- Core of a mini servo: gears above, motor, sensor and board below. Datum: mid-length, underside; x toward the output.
- Base at z 1.3, with ribs 12.6 mm across that enter the bay and a 5.3 mm tongue, up to z 2.3, that shuts the lead's notch; cover at z 16, 35.5 × 15 mm, with 1.2 mm dowels at (2.6, ±6).
- 1.7 mm screws pass at (±15.9, ±5.6).
- Motor 12 × 12 mm, x −10.1, front z 13.5, boss 3.5 × 0.8 mm; pinion 3.2 mm across, to z 15.7.
- Pin A, 1.5 mm, x −2.75, from z 11; its 12.6 mm wheel, z 14.55–15.35, meets the pinion.
- Pin B, 1.2 mm, x −10.275, from z 17; its gear rests at z 19.6, hollow below: radius 2.65 to z 16.3, 1.6 from z 17.35; its 12.3 mm wheel reaches down to z 15.8.
- Bearing, 5 mm bore, x 6.75, z 15.9–17.9, 44 N.
- Sensor below it: 3 mm bush, screw at x 13.75, z 9.85.
- Board top z 7.8, screw (−1.65, 4.1).
- Lead sleeve 5.6 × 3.2 mm, z 3.8, +x wall.
- 50,000 yearly.

Everything here hangs on keeping four axes in place, so one moulding carries them all. One mould half forms both pin seats, the bearing's boss and the dowel holes. PA6-GF30 is stiff enough for a gear plate 0.9 mm thick.

Pin B stands 0.175 mm from the motor's axis, right above the pinion, so it cannot reach the plate. A tower 4.9 mm across bridges the pinion and narrows to 2.8 mm inside the hollow gear, 0.2 mm clear of it. Between the pinion's pocket and the pin's seat, 1.1 mm stays solid. A flat opens the pocket toward pin A's wheel, which drops past it with 0.1 mm to spare.

The motor's boss is located in a closed ring in the plate. The bearing sits on a 4.99 mm boss, bored 3.08 mm for the sensor's bush. One dowel has a round hole and the other a short slot, so they do not fight each other. The bay opens downward, so the board can be soldered in place.

CAD program (build123d, mm):

```python
"""Middle frame. The case between its two seams: gears above its plate; motor, sensor and board in the bay below."""

import math
from build123d import *

CASE_L = 35.5
CASE_W = 15.0
CASE_R = 1.2
WALL = 1.0
DRAFT = 0.5
LEAD_IN = 0.3
ROOM_L, ROOM_W = CASE_L - 2 * WALL, CASE_W - 2 * WALL
SEAM_Z, SEAM_BREAK = 16.0, 0.1
PANEL_W, PANEL_DEPTH = 10.6, 0.06  # between the two fine seams of the end wall
BASE_T = 1.3
BAY_L = 33.2
BAY_W = 12.7
SCREW_X, SCREW_Y = 31.8, 11.2
SCREW_D = 1.7
SCREW_CLEAR_D, SCREW_PILOT_D, POST_D, TIP_ROOM = 1.9, 1.45, 3.6, 0.7
SHORT_SCREW_L = 5.0
MESH_1 = (8, 41, 0.3, 0.5, 0.85, 1.0, 0.04)
MESH_2 = (9, 34, 0.35, 0.4, 0.95, 0.95, 0.04)
MESH_4 = (14, 24, 0.5, 0.3, 1.0, 0.9, 0.05)


def centres(mesh):
    return (mesh[0] + mesh[1]) * mesh[2] / 2


def wheel_tip_r(mesh):
    return (mesh[1] / 2 - mesh[3] + mesh[5]) * mesh[2]


OUTPUT_X = 6.75
CENTRE_X = OUTPUT_X - centres(MESH_4)
MOTOR_X = CENTRE_X - centres(MESH_1)
SECOND_X = CENTRE_X - centres(MESH_2)
PLATE_Z, PLATE_T, THRUST_H, THRUST_D = 14.4, 0.9, 0.15, 3.0  # top of the gear plate
UNDER_Z = PLATE_Z - PLATE_T
END_PLAY, TIP_GAP = 0.25, 0.25
GEAR_GAP = END_PLAY + 0.2
FACE_1 = 0.8
GEAR_1_Z = PLATE_Z + THRUST_H
GEAR_2_Z = GEAR_1_Z + FACE_1 + GEAR_GAP
LONG_PIN, SHORT_PIN, PIN_TOP = (1.5, 16.0), (1.2, 10.0), 27.0  # diameter and length
PIN_PRESS = 0.01
PIN_LEAD_IN, PIN_BOSS_D = 0.2, 3.2
TOWER_R, TOWER_TOP_R, TOWER_EAVE_Z, TOWER_NECK_Z, TOWER_TOP = 2.45, 1.4, 16.2, 17.25, 19.6
TOWER_FLAT_X, WINDOW_Z = CENTRE_X - wheel_tip_r(MESH_1) - 0.1, 15.9  # the first gear drops past the flat
GATE_WELL = (THRUST_D / 2, 2.9, 0.25)
LOWER_BEARING = (5.0, 8.0, 2.0)
BEARING_PLAY = 0.01
LOWER_BEARING_Z = GEAR_2_Z + 0.1
RING_T = 0.45
DOWEL_X = 2.6
DOWEL_Y = 6.0
DOWEL_D = 1.2
DOWEL_PLAY = 0.02
DOWEL_SLOT = 0.1
DOWEL_BOSS_D = 3.0
RIB_T, GLUE_LINE, SADDLE_Z, SADDLE_BITE = 0.9, 0.08, 10.2, 0.3
LEDGE_X, LEDGE_OUT = 11.0, 1.0
MOTOR_D = 12.0
MOTOR_BOSS_D = 3.5
POT_H = 4.0
POT_BUSH_D = 3.0
POT_EAR_X = 7.0
POT_EAR_T = 0.5
POT_PLAY = 0.04
POT_Z = UNDER_Z - 0.15  # its front stands clear, so that it seats on its ear alone
POT_BACK_Z = POT_Z - POT_H
BOARD_T = 0.8
BOARD_Z = 7.0
BOARD_TOP, BOARD_SCREW = BOARD_Z + BOARD_T, (-8.4, 4.1)
LEAD_Z = 3.8
PORT_W, PORT_H, PORT_R = 5.4, 3.0, 0.5  # a notch that is open to the base
UP = (Align.CENTER, Align.CENTER, Align.MIN)
DOWN = (Align.CENTER, Align.CENTER, Align.MAX)


def level(z, x=0.0):
    return Plane(origin=(x, 0, z))


def outline(points, plane=Plane.XZ):
    """A closed run of straight lines, in the side view if no plane is given."""
    return plane * Face(Wire.make_polygon(points))


def dish(sizes, z, x=0.0):
    """The section of a ring-shaped recess in a face that looks up."""
    r0, r1, depth = sizes
    return outline([(x + r0, z), (x + r0 + depth / 2, z - depth), (x + r1 - depth / 2, z - depth), (x + r1, z)])


def corners(d, z, reach=3.0):
    """A circle of diameter d round each case screw, run out into the corner."""
    with BuildSketch(mode=Mode.PRIVATE) as s:
        with Locations((SCREW_X / 2 - d / 2, SCREW_Y / 2 - d / 2)):
            Rectangle(d / 2 + reach, d / 2 + reach, align=Align.MIN)
        fillet(s.vertices().sort_by_distance((0, 0, 0))[0], d / 2)
        mirror(about=Plane.YZ)
        mirror(about=Plane.XZ)
    return level(z) * s.sketch


def room_between_posts(length, width, post_d, z):
    """The inside of the case between its four screw posts."""
    with BuildSketch(mode=Mode.PRIVATE) as s:
        Rectangle(length, width)
        add(corners(post_d, 0), mode=Mode.SUBTRACT)
    return level(z) * s.sketch


def lean(height):
    """What the draft takes off a side over that height."""
    return height * math.tan(math.radians(DRAFT))


def drafted_room(length, width, mouth_z, end_z):
    """The two sections of a room between the posts, which narrows away from its mouth."""
    less = 2 * lean(abs(end_z - mouth_z))
    return [room_between_posts(length, width, POST_D, mouth_z), room_between_posts(length - less, width - less, POST_D + less, end_z)]


pocket_r, boss_r = MOTOR_D / 2 + GLUE_LINE, (LOWER_BEARING[0] - BEARING_PLAY) / 2
ear_x, ear_z, bearing_top = OUTPUT_X + POT_EAR_X, POT_BACK_Z + POT_EAR_T, LOWER_BEARING_Z + LOWER_BEARING[2]
board_x, board_y = OUTPUT_X + BOARD_SCREW[0], BOARD_SCREW[1]
pilot, wall_y = SHORT_SCREW_L - POT_EAR_T + TIP_ROOM, BAY_W / 2 + 0.2
with BuildPart() as bay:
    loft(drafted_room(BAY_L, BAY_W, BASE_T, UNDER_Z), ruled=True)
    # A partition with a saddle for the motor; it carries the boss of the long pin
    with BuildSketch(level(SADDLE_Z)):
        with Locations((MOTOR_X + pocket_r - SADDLE_BITE, 0)):
            Rectangle(RIB_T, 2 * wall_y, align=(Align.MIN, Align.CENTER))
            Rectangle(CENTRE_X - MOTOR_X - pocket_r + SADDLE_BITE, PIN_BOSS_D, align=(Align.MIN, Align.CENTER))
        with Locations((CENTRE_X, 0)):
            Circle(PIN_BOSS_D / 2)
        with Locations((MOTOR_X, 0)):
            Circle(pocket_r + lean(UNDER_Z - SADDLE_Z), mode=Mode.SUBTRACT)
    extrude(amount=UNDER_Z - SADDLE_Z, taper=-DRAFT, mode=Mode.SUBTRACT)
    # The board's boss, tied to wall and partition, its ledges, and the boss for the sensor's ear
    with BuildSketch(level(BOARD_TOP)):
        with Locations((board_x, board_y)):
            Circle(POST_D / 2 - 0.1)
            Rectangle(2 * RIB_T, wall_y - board_y, align=(Align.CENTER, Align.MIN))
            Rectangle(POST_D / 2 + 0.1, 2 * RIB_T, align=(Align.MAX, Align.CENTER))
        for x, side in ((board_x, -1), (LEDGE_X, -1), (LEDGE_X, 1)):
            with Locations((x, side * (BAY_W / 2 - LEDGE_OUT / 2 + 0.1))):
                Rectangle(RIB_T, LEDGE_OUT + 0.2)
    extrude(amount=UNDER_Z - BOARD_TOP, taper=-DRAFT, mode=Mode.SUBTRACT)
    with BuildSketch(level(ear_z, ear_x)):
        Circle(POST_D / 2 - 0.1)
        Rectangle(BAY_L / 2 - ear_x, RIB_T, align=(Align.MIN, Align.CENTER))
    extrude(amount=UNDER_Z - ear_z, taper=-DRAFT, mode=Mode.SUBTRACT)
with BuildPart() as tower:  # it bridges the motor pinion and carries the short pin
    side = [(0, PLATE_Z), (TOWER_R, PLATE_Z), (TOWER_R, TOWER_EAVE_Z), (TOWER_TOP_R, TOWER_NECK_Z), (TOWER_TOP_R, TOWER_TOP), (0, TOWER_TOP)]
    revolve(outline([(SECOND_X + x, z) for x, z in side]), Axis((SECOND_X, 0, 0), (0, 0, 1)))
    split(bisect_by=Plane.YZ.offset(TOWER_FLAT_X), keep=Keep.BOTTOM)
with BuildPart() as p:
    with BuildSketch(level(SEAM_Z)):
        RectangleRounded(CASE_L, CASE_W, CASE_R)
    extrude(amount=BASE_T - SEAM_Z, taper=DRAFT)
    chamfer(p.edges().group_by(Axis.Z)[-1], SEAM_BREAK)
    for z in (SEAM_Z, BASE_T):  # the end wall's panel
        with BuildSketch(level(z, lean(SEAM_Z - z) - CASE_L / 2)):
            Rectangle(2 * PANEL_DEPTH, PANEL_W + 2 * lean(SEAM_Z - z))
    loft(mode=Mode.SUBTRACT)
    # The bay with a lead-in all round, the lead's notch, and the screws' holes
    add(bay.part, mode=Mode.SUBTRACT)
    chamfer(p.faces().sort_by(Axis.Z)[0].inner_wires()[0].edges(), PIN_LEAD_IN)
    with BuildSketch(Plane.YZ.offset(CASE_L / 2)):
        with Locations((0, LEAD_Z + PORT_H / 2)):
            RectangleRounded(PORT_W, 2 * LEAD_Z, PORT_R, align=(Align.CENTER, Align.MAX))
        with Locations((0, BASE_T)):
            Trapezoid(PORT_W + 2 * PIN_LEAD_IN, 3 * PIN_LEAD_IN, 70, align=(Align.CENTER, Align.MIN))
    extrude(amount=-2 * WALL, mode=Mode.SUBTRACT)
    with Locations((0, 0, SEAM_Z)), GridLocations(SCREW_X, SCREW_Y, 2, 2):
        Cone(SCREW_D / 2 + 0.05 + lean(SEAM_Z), SCREW_D / 2 + 0.05, SEAM_Z, align=DOWN, mode=Mode.SUBTRACT)
    # The gears' well, with the dowels' hole and slot in its rim
    with BuildSketch(level(SEAM_Z)):
        add(room_between_posts(ROOM_L, ROOM_W, POST_D, 0))
        with Locations((SECOND_X, 0)):
            Circle(wheel_tip_r(MESH_2) + TIP_GAP)
        with Locations((DOWEL_X, 0)), GridLocations(0, 2 * DOWEL_Y + WALL, 1, 2):
            SlotCenterToCenter(WALL, DOWEL_BOSS_D, rotation=90, mode=Mode.SUBTRACT)
    extrude(amount=PLATE_Z - SEAM_Z, mode=Mode.SUBTRACT)
    with BuildSketch(level(SEAM_Z, DOWEL_X)):
        with Locations((0, DOWEL_Y)):
            Circle((DOWEL_D + DOWEL_PLAY) / 2)
        with Locations((0, -DOWEL_Y)):
            SlotCenterToCenter(DOWEL_SLOT, DOWEL_D + DOWEL_PLAY, rotation=90)
    extrude(amount=PLATE_Z - SEAM_Z, mode=Mode.SUBTRACT)
    # Boss of the lower bearing; a shoulder carries the inner ring, and two ribs brace it
    shoulder_r = LOWER_BEARING[0] / 2 + RING_T - 0.05
    boss = [(0, PLATE_Z), (shoulder_r, PLATE_Z), (shoulder_r, LOWER_BEARING_Z), (boss_r, LOWER_BEARING_Z),
            (boss_r, bearing_top - LEAD_IN), (boss_r - LEAD_IN, bearing_top), (0, bearing_top)]
    revolve(outline([(OUTPUT_X + x, z) for x, z in boss]), Axis((OUTPUT_X, 0, 0), (0, 0, 1)))
    with Locations((OUTPUT_X, 0, PLATE_Z)):
        Box(RIB_T, ROOM_W + 0.2, LOWER_BEARING_Z - GEAR_GAP - PLATE_Z, align=UP)
    with Locations(Location((OUTPUT_X, 0, UNDER_Z), (180, 0, 0))):
        CounterSinkHole(POT_BUSH_D / 2 + POT_PLAY, POT_BUSH_D / 2 + POT_PLAY + LEAD_IN, bearing_top - UNDER_Z, 90)
    # Pilots for the screws of sensor and board
    with Locations((ear_x, 0, PLATE_Z)):
        Cylinder(POST_D / 2 - 0.1, ear_z + pilot + RIB_T - PLATE_Z, align=UP)
    with Locations(Location((ear_x, 0, ear_z), (180, 0, 0)), Location((board_x, board_y, BOARD_TOP), (180, 0, 0))):
        CounterSinkHole(SCREW_PILOT_D / 2, SCREW_CLEAR_D / 2, pilot, 60)
    # The motor's pilot, a closed ring in the plate, runs on up into the tower
    add(tower.part)
    with Locations(Location((MOTOR_X, 0, UNDER_Z), (180, 0, 0))):
        CounterSinkHole(MOTOR_BOSS_D / 2, MOTOR_BOSS_D / 2 + PIN_LEAD_IN, WINDOW_Z - UNDER_Z, 90)
    # Thrust boss of the first gear, a well that clears its gate marks, and the seats of both pins
    revolve(dish(GATE_WELL, PLATE_Z, CENTRE_X), Axis((CENTRE_X, 0, 0), (0, 0, 1)), mode=Mode.SUBTRACT)
    with Locations((CENTRE_X, 0, PLATE_Z)):
        Cylinder(THRUST_D / 2, THRUST_H, align=UP)
    for x, z, (d, length) in ((CENTRE_X, GEAR_1_Z, LONG_PIN), (SECOND_X, TOWER_TOP, SHORT_PIN)):
        with Locations((x, 0, z)):
            CounterSinkHole((d - PIN_PRESS) / 2, d / 2 + PIN_LEAD_IN, z - PIN_TOP + length, 60)

result = p.part
```
